Fingers and thumb hold this grip to crank a yarn winder for several minutes at a time, at about 60 turns a minute. They push with about 5 N as a rule and 30 N at worst.

Heights count from the grip's foot. A steel pin stands up into it: a knurled end, 5.1 mm in diameter and 20 mm long, fixed for good. The pin turns in the wheel, so the grip need not turn on the pin. Just below the foot lies a brass flange 13 mm across, which the foot runs on.

The winding head passes 36 mm from the pin's axis at its closest, and at least 20 mm must stay free between it and the grip. The grip should feel warm and smooth, and match a wooden winder. We need 3,000 a year, in rooms of 30 to 70% humidity.

At 3,000 a year a turned beech grip needs no tooling beyond a lathe, and it gives the warm feel that the brief wants. It is turned, drilled and parted off in one go.

It stands 40 mm high, enough for thumb and fingers. The widest point, 22 mm, lies 8 mm below the top, and from there the flank tapers to 14 mm at the foot, so the fingers settle under the swelling and do not ride up. An 8 mm radius rounds the shoulder. At 11 mm from the axis it leaves 25 mm to the winding head.

The 14 mm foot just covers the brass flange, and leaves 4.5 mm of wood round the pin. The hole is 5 mm wide and 21 mm deep: 0.1 mm tight on the knurl, with 1 mm at the end for the epoxy that goes in with it.

The model, in CadQuery:

```python
"""Handle."""

from math import cos, radians, sin, tan
import cadquery as cq

HANDLE_H = 40
HANDLE_D = 22
HANDLE_FOOT_D = 14
HANDLE_SHOULDER_R = 8
PIVOT_TANG_D = 5
PIVOT_TANG_L = 20


def drilled(d, depth):
    """The room that a 118 degree drill leaves below z = 0."""
    return (
        cq.Workplane("XZ")
        .polyline([(0, 0), (d / 2, 0), (d / 2, -depth), (0, -depth - d / 2 / tan(radians(59)))])
        .close()
        .revolve(360, (0, 0), (0, 1))
    )


def shoulder(angle):
    """The point of the shoulder's arc at an angle above the horizontal."""
    return (
        HANDLE_D / 2 - HANDLE_SHOULDER_R + HANDLE_SHOULDER_R * cos(radians(angle)),
        HANDLE_H - HANDLE_SHOULDER_R + HANDLE_SHOULDER_R * sin(radians(angle)),
    )


handle = (
    cq.Workplane("XZ")
    .moveTo(0, HANDLE_H)
    .lineTo(HANDLE_D / 2 - HANDLE_SHOULDER_R, HANDLE_H)
    .threePointArc(shoulder(42.5), shoulder(-5))
    .tangentArcPoint((HANDLE_FOOT_D / 2, 0), relative=False)
    .lineTo(0, 0)
    .close()
    .revolve(360, (0, 0), (0, 1))
    .cut(drilled(PIVOT_TANG_D, PIVOT_TANG_L + 1).rotate((0, 0, 0), (1, 0, 0), 180))
)

result = handle
```
